- Covers the place where a slide's steel dust strip rises over the moving slider. It must come off by hand for greasing.
- Datum: x from the slider's middle, y from the centre plane, z from the bed.
- Tool pads: x ±16.5, y 11.9 to 17.5 on each side, top at z 45, where a flat tool plate lies. Under each pad's ends is a rebate, 1 deep in x, with its roof at z 39.
- Slider bridge between the pads: x ±9.5, z 39.5.
- Strip: 21 wide, 0.1 thick. It leaves z 36 at x ±30 and peaks at z 41.2. It must lie flat again outside, where magnets under its edges hold it down.
- Passing below: fixed parts up to z 36.6. The strip's seat in them is 21.2 wide, with its floor at z 36.
- At the ends of overrun: the front cap comes to x -32.2; at the rear a clamp plate, 21 wide and z 37.1 high, comes to x 31.35, and its screw heads, z 39.5, to x 32.8.
- Room: 37 wide.
- Handling loads only; 4,000 a year.

The strip's hump is 60 mm long, so the cover is 63.5. That leaves 0.45 mm to the front cap and about 1 mm to the rear screw heads at full overrun. A notch in each end, up to z 37.6, passes over the clamp plate.

The top lies at z 44.6, 0.4 mm under the tool plate. The pads come up through open windows with 0.2 mm of play.

Four hooks snap under the pads' ends. Each is 0.9 mm thick, about 4.7 mm long and bends 0.5 mm: strain is 1.5 x 0.9 x 0.5 / 4.7² = 3 %. Acetal stands that repeatedly, and it moulds well at 1.5 mm wall. The barbs have a 45 degree upper ramp, so a pull releases them without a tool.

Inside, two ribs stand on the bridge and guide the strip's edges with 0.25 mm a side. A cross rib near each end, 0.35 mm above the flat strip, pushes it back down if it stays raised. Two fine V-grooves run over the top.

The model, in CadQuery:

```python
"""Slider cover."""

import math
import cadquery as cq

WIDTH = 35
SHUT_OFF = 3  # lean of the edges along which a mould's halves shut on each other
SLIDER_TOP = 45
BRIDGE_Z = 39.5
BRIDGE_L = 19
PAD_L = 33
PAD_Y = 11.9
COVER_L, COVER_W, COVER_END_R, COVER_WALL = 63.5, 35.3, 3, 1.5
COVER_Z, COVER_PLAY = (37.1, 44.6), 0.2
ROOF_Z, WINDOW_DRAFT = COVER_Z[1] - COVER_WALL, 0.6  # underside of the cover's top; draft of its windows, hooks and ribs
WINDOW_LEAN = (ROOF_Z - COVER_Z[0]) * math.tan(math.radians(WINDOW_DRAFT))
COVER_NOTCH = (21.2, 37.6)  # width and height of the notch in each end, which clears the rear clamp
WIPER_X, WIPER_W, WIPER_Z = (27.8, 28.8), 20.4, 36.45  # a rib inside each end lays the strip back on its magnets
COVER_GROOVE_Y, COVER_GROOVE = 11.1, 0.3
COVER_SLIT = (1, 15.7)  # slit beside each pad: its width and inner end
ARM_Y, ARM_T, BARB, BARB_Z = (12.4, 15.1), 0.9, 0.5, 38.4  # four hooks snap under the pads' ends: about 20 N on, 30 N off
STRIP_W = 21


def drafted(limits, start, end, angle):
    """A rectangle between two pairs of limits at start, drawn to end, narrowing by the draft angle."""
    x0, x1, y0, y1 = limits
    return (
        cq.Workplane("XY", origin=((x0 + x1) / 2, (y0 + y1) / 2, start))
        .rect(abs(x1 - x0), abs(y1 - y0))
        .extrude(end - start, taper=angle)
    )


def tapered(limits, narrow, wide, angle):
    """A drafted pocket or boss, given by the limits of its narrow end."""
    grow = abs(wide - narrow) * math.tan(math.radians(angle))
    x0, x1, y0, y1 = *sorted(limits[:2]), *sorted(limits[2:])
    return drafted((x0 - grow, x1 + grow, y0 - grow, y1 + grow), wide, narrow, angle)


def cover_profile(wall):
    """The slider cover from the side, less a wall."""
    half, top = COVER_L / 2 - wall, COVER_Z[1] - wall
    lean = (top - COVER_Z[0]) * math.tan(math.radians(1))
    points = [(half, COVER_Z[0]), (half - lean, top), (lean - half, top), (-half, COVER_Z[0])]
    return cq.Sketch().polygon(points + points[:1]).vertices(">Y").fillet(COVER_END_R - wall).reset()


def cover_body(wall):
    """The slider cover's outside, or with wall its inside."""
    half_l, half_w = COVER_L / 2 - wall, COVER_W / 2 - wall
    return (
        drafted((-half_l, half_l, -half_w, half_w), COVER_Z[0], COVER_Z[1] - wall, 1)
        .edges("|Y")
        .edges(">Z")
        .fillet(COVER_END_R - wall)
    )


def cover_windows():
    """The windows for the pads, and the slits that part the hooks from the side walls."""
    slit, slit_y = COVER_SLIT
    windows = cq.Workplane("XY")
    for side in (1, -1):
        for half, y in ((PAD_L / 2 + COVER_PLAY, PAD_Y - COVER_PLAY), (PAD_L / 2 + slit, slit_y)):
            windows = windows.add(tapered((-half, half, side * y, side * WIDTH), COVER_Z[0], SLIDER_TOP, WINDOW_DRAFT))
    return windows.combine()


def cover_room():
    """The hollow of the slider cover, its end notches, and the gaps in its side walls beside the pads."""
    (notch_w, notch_z), gap = COVER_NOTCH, PAD_L / 2 + COVER_SLIT[0] + WINDOW_LEAN
    return (
        cover_body(COVER_WALL)
        .union(tapered((-COVER_L / 2 - 1, COVER_L / 2 + 1, -notch_w / 2, notch_w / 2), notch_z, COVER_Z[0], 5))
        .union(tapered((-gap, gap, -COVER_W / 2 - 3, COVER_W / 2 + 3), ROOF_Z, COVER_Z[0], SHUT_OFF))
    )


def cover_hooks():
    """Each barb has a lead-in of about 30 degrees below, and above a ramp of 45 that lets go when the cover is pulled."""
    face, tip = PAD_L / 2 + COVER_PLAY, PAD_L / 2 - BARB
    root = face + 0.1
    side_view = cq.Workplane("XZ", origin=(0, COVER_W / 2, 0))
    arm = (
        side_view.polyline([
            (face, COVER_Z[0]),
            (face + ARM_T, COVER_Z[0]),
            (face + ARM_T + WINDOW_LEAN, ROOF_Z),
            (face + WINDOW_LEAN, ROOF_Z),
        ])
        .close()
        .extrude(COVER_W / 2)
    )
    barb = (
        cq.Workplane("XZ", origin=(0, COVER_W / 2, 0))
        .polyline([(root, COVER_Z[0]), (root, BARB_Z + root - tip), (tip, BARB_Z)])
        .close()
        .extrude(COVER_W / 2)
    )
    # the flanks widen toward the hook's root
    flanks = tapered((tip - 1, face + ARM_T + 1, *ARM_Y), COVER_Z[0], ROOF_Z, SHUT_OFF)
    hook = arm.union(barb).intersect(flanks)
    return hook.mirror("YZ", union=True).mirror("XZ", union=True)


def cover_ribs():
    """They stand on the slider's bridge, on both sides of the strip."""
    half, inner, outer = BRIDGE_L / 2 - 1, STRIP_W / 2 + 0.25, PAD_Y - COVER_PLAY - WINDOW_LEAN
    return [drafted((-half, half, side * inner, side * outer), ROOF_Z, BRIDGE_Z, WINDOW_DRAFT) for side in (1, -1)]


def cover_groove(y):
    """A V-groove over the cover's top and down both its ends."""
    sections = [
        cover_profile(depth).moved(cq.Location((0, 0, 2 * side * COVER_GROOVE)))
        for side, depth in ((-1, -COVER_GROOVE), (0, COVER_GROOVE), (1, -COVER_GROOVE))
    ]
    groove = cq.Workplane("XZ", origin=(0, y, 0)).placeSketch(*sections).loft(ruled=True)
    return (
        cq.Workplane("XZ", origin=(0, y + 2 * COVER_GROOVE, 0))
        .placeSketch(cover_profile(-COVER_GROOVE))
        .extrude(4 * COVER_GROOVE)
        .cut(groove)
    )


cover = cover_body(0)
for side in (1, -1):
    cover = cover.cut(cover_groove(side * COVER_GROOVE_Y))
cover = cover.cut(cover_windows()).cut(cover_room()).union(cover_hooks())
for rib in cover_ribs():
    cover = cover.union(rib)
for way in (1, -1):
    wiper = tapered((way * WIPER_X[0], way * WIPER_X[1], -WIPER_W / 2, WIPER_W / 2), WIPER_Z, COVER_Z[1] - 1, 0.6)
    cover = cover.union(wiper.faces("<Z").edges().fillet(0.4))

result = cover
```
